We need an anchor for the spring that pulls a wrapping robot's steering to one side. Heights are from the underside of the steel deck it stands in, which is 12 mm thick and may be cut to suit.

- An M10 eye bolt holds the spring. Its axis is horizontal, 144 mm up. It must adjust by 50 mm along its axis, with a nut on each side of the anchor.
- A damper's eye, 16 mm across and 10 mm thick, turns above it on an 8 mm shoulder screw with 11 mm of M6 thread. The eye's middle plane is 180 mm up, on the anchor's vertical axis.

The spring pulls with up to 730 N, within about 10° of the bolt. The damper only ever pushes against that pull. The place is indoors and dry. 250 a year.

The post is a cantilever with two attachments, so a sawn length of 25 mm square S235 bar does the job with two drilled holes.

The bolt sits 132 mm above the deck's top face: 730 N x 132 mm = 96 N m. The square's section modulus is 2,604 mm³, which gives 37 MPa at the deck when the pull is in line with the bolt. At 10° to it the bar bends both ways, and one corner sees 37 MPa x (cos 10° + sin 10°) = 43 MPa, still far below the 225 MPa at which S235 yields in this thickness. The damper's push relieves this, so the spring alone is the worst case.

A square bar gives both M10 nuts a flat seat. The cross hole is 11 mm, so the bolt slides when the nuts are turned.

The bar runs through the deck from its underside and is welded there, then powder coated with the chassis. It is 174.9 mm long, which leaves the damper's eye 0.1 mm free above the end face. The M6 thread in the top is 14 mm deep for the screw's 11 mm.

CAD program (CadQuery, mm):

```python
"""Spring post. The spring's eye bolt passes through it, and the damper turns on top."""

import cadquery as cq

PITCH = {3: 0.5, 4: 0.7, 5: 0.8, 6: 1, 8: 1.25, 10: 1.5, 12: 1.75}
CLEAR = {3: 3.4, 4: 4.5, 5: 5.5, 6: 6.6, 8: 9, 10: 11, 12: 13}
TUB_TOP = 298
POST_W = 25
SPRING_Z = 442
EYE_BOLT = (10, 120)
DAMPER_EYE = (16, 10)
DAMPER_Z = 478


def tapped(body, at, d, depth):
    """Cuts a blind thread, with its core hole three pitches deeper."""
    core = round(d - PITCH[d] + 0.01, 1)
    core_depth = depth + 3 * PITCH[d]
    thread = (
        cq.Workplane("XZ", origin=at)
        .polyline([
            (0, 0),
            (d / 2, 0),
            (d / 2, -depth),
            (core / 2, -depth),
            (core / 2, -core_depth),
            (0, -core_depth - 0.3 * core),
        ])
        .close()
        .revolve(360, (0, 0, 0), (0, 1, 0))
    )
    return body.cut(thread)


DAMPER_SEAT = DAMPER_Z - DAMPER_EYE[1] / 2 - 0.1

post = cq.Workplane("XY").box(
    POST_W, POST_W, DAMPER_SEAT - TUB_TOP, centered=(True, True, False)
)
post = post.cut(
    cq.Workplane("YZ", origin=(-POST_W / 2, 0, SPRING_Z - TUB_TOP))
    .circle(CLEAR[EYE_BOLT[0]] / 2)
    .extrude(POST_W)
)
post = tapped(post, (0, 0, DAMPER_SEAT - TUB_TOP), 6, 14)

result = post
```
